- Throttles the air leaving a cylinder's end cushion, and is set by screwdriver from outside the cap.
- Depths along its axis, from the cap's side face: recess 7.3 mm wide to 3.3; bore 6.5 mm from 3.7 to 11; thread M5 × 0.5 to 17.5; drilling 4.5 mm to 21.5; then a 3 mm hole, whose edge at about 21.8 is the valve seat.
- A 1.5 mm hole feeds the seat. Past the needle, the air leaves by a 3.3 mm drilling that breaks into the side of the 4.5 mm one, with its axis 19.5 mm below the cap's side face.
- A 2 mm pin crosses the recess 2 mm deep and 2.6 mm off the axis. It must stop the needle from being screwed out under pressure.
- Sealed by an O-ring 4 × 1.5 in the 6.5 mm bore.
- Air to 16 bar, 5 to 60 °C.
- 400 a year.

Everything here is round about one axis, so it is turned from free-cutting brass, which also runs well in an aluminium thread. The slot is milled last.

The 6.4 mm head guides the needle in its bore. Its 4.1 mm groove leaves 1.2 mm for a 1.5 mm cord, a squeeze of 20%, and the ring's friction holds the setting.

The point tapers from 3.4 to 2 mm over 4 mm. Each turn moves it 0.5 mm and opens about 0.8 mm² at the 3 mm seat, so some two turns match the 1.5 mm feed hole.

Screwed out, the head meets the pin with its face 3 mm below the cap's side, about four turns from shut. The O-ring is then still in its 6.5 mm bore, and 2.7 mm of full thread is engaged.

The model, in CadQuery:

```python
"""Cushion needle. z = 0 is its slotted face, which lies 3 mm (open) to 5.1 mm (shut) below the cap's side face; the point is toward -z."""

import cadquery as cq

EDGE = 0.3  # broken edges
NEEDLE_TAP_D = 5
NEEDLE_HEAD_D, NEEDLE_HEAD_L = 6.4, 5.5
NEEDLE_GROOVE_D, NEEDLE_GROOVE_AT, NEEDLE_GROOVE_W = 4.1, 2.2, 2  # for an O-ring 4 x 1.5
NEEDLE_NECK_D, NEEDLE_THREAD = 4.2, (7, 11.5)
NEEDLE_STEM_D, NEEDLE_CONE_AT, NEEDLE_TIP_D, NEEDLE_L = 3.4, 15.5, 2, 19.5
NEEDLE_SLOT_W, NEEDLE_SLOT_DEEP = 1, 1.2


def turned(profile):
    """A solid of revolution from (radius, place along the axis)."""
    return cq.Workplane("XZ").polyline(profile).close().revolve(360, (0, 0), (0, 1))


head, groove, neck, thread, stem = (d / 2 for d in (NEEDLE_HEAD_D, NEEDLE_GROOVE_D, NEEDLE_NECK_D, NEEDLE_TAP_D, NEEDLE_STEM_D))
groove_to, (start, stop) = NEEDLE_GROOVE_AT + NEEDLE_GROOVE_W, NEEDLE_THREAD
needle = turned([(r, -z) for r, z in (
    (0, 0), (head - EDGE, 0), (head, EDGE), (head, NEEDLE_GROOVE_AT), (groove, NEEDLE_GROOVE_AT), (groove, groove_to), (head, groove_to),
    (head, NEEDLE_HEAD_L), (neck, NEEDLE_HEAD_L), (neck, start), (thread, start), (thread, stop + stem - thread), (stem, stop),
    (stem, NEEDLE_CONE_AT), (NEEDLE_TIP_D / 2, NEEDLE_L), (0, NEEDLE_L))])
slot = cq.Workplane("XY").rect(2 * NEEDLE_HEAD_D, NEEDLE_SLOT_W).extrude(-NEEDLE_SLOT_DEEP)

result = needle.cut(slot)
```
